A toy's track axle is a steel hexagon, 4 mm across flats, and it has to turn in a plain moulded hole in the ABS chassis. Design what goes between them. The hole is 7.3 mm at its mouth, 7.17 mm at its floor and 6 mm deep. The wheel's hub turns with the axle, 0.3 mm outside the mouth. The part must slide on over the axle's outer end by hand.

Expect 15 N across the axle, from belt pull and weight, at 56 rpm, with household dust and no service. The robot has one on each side, so 200,000 are needed a year.

A hexagon can't run in a round hole, so the bush makes the axle round. It has a hexagon bore and turns with the axle, and the sliding happens on its smooth outside.

Acetal on ABS runs dry with little wear. At 15 N on 7 × 6 mm the pressure is only 0.4 MPa.

The outside is 7.0 mm, which leaves 0.17 to 0.3 mm of play in the tapered hole. The bore is 4.15 mm across flats, so it slides on by hand, and about 1.1 mm of wall remains at its corners. At 6 mm long it fills the hole.

One end has a 0.4 mm chamfer to enter the chassis. The bore has a lead-in at both ends for the axle.

CAD program (CadQuery, mm):

```python
"""Axle bush."""

from math import sqrt
import cadquery as cq

LEAD_IN = 0.4
HEX = 4
HEX_PLAY = 0.15
BUSH_D = 7
BUSH_L = 6


def over_corners(across):
    return 2 * across / sqrt(3)


def hexagon_bore(low, high, play=HEX_PLAY, lead=LEAD_IN):
    """For a hexagon shaft that may enter from either end."""
    bore = over_corners(HEX + play)
    mouth = over_corners(HEX + play + 2 * lead)
    return (
        cq.Workplane("XY", origin=(0, 0, low))
        .polygon(6, mouth)
        .workplane(offset=lead)
        .polygon(6, bore)
        .workplane(offset=high - low - 2 * lead)
        .polygon(6, bore)
        .workplane(offset=lead)
        .polygon(6, mouth)
        .loft(ruled=True)
    )


bush = (
    cq.Workplane("XY")
    .circle(BUSH_D / 2)
    .extrude(BUSH_L)
    .faces("<Z")
    .chamfer(LEAD_IN)
    .cut(hexagon_bore(0, BUSH_L))
)

result = bush
```
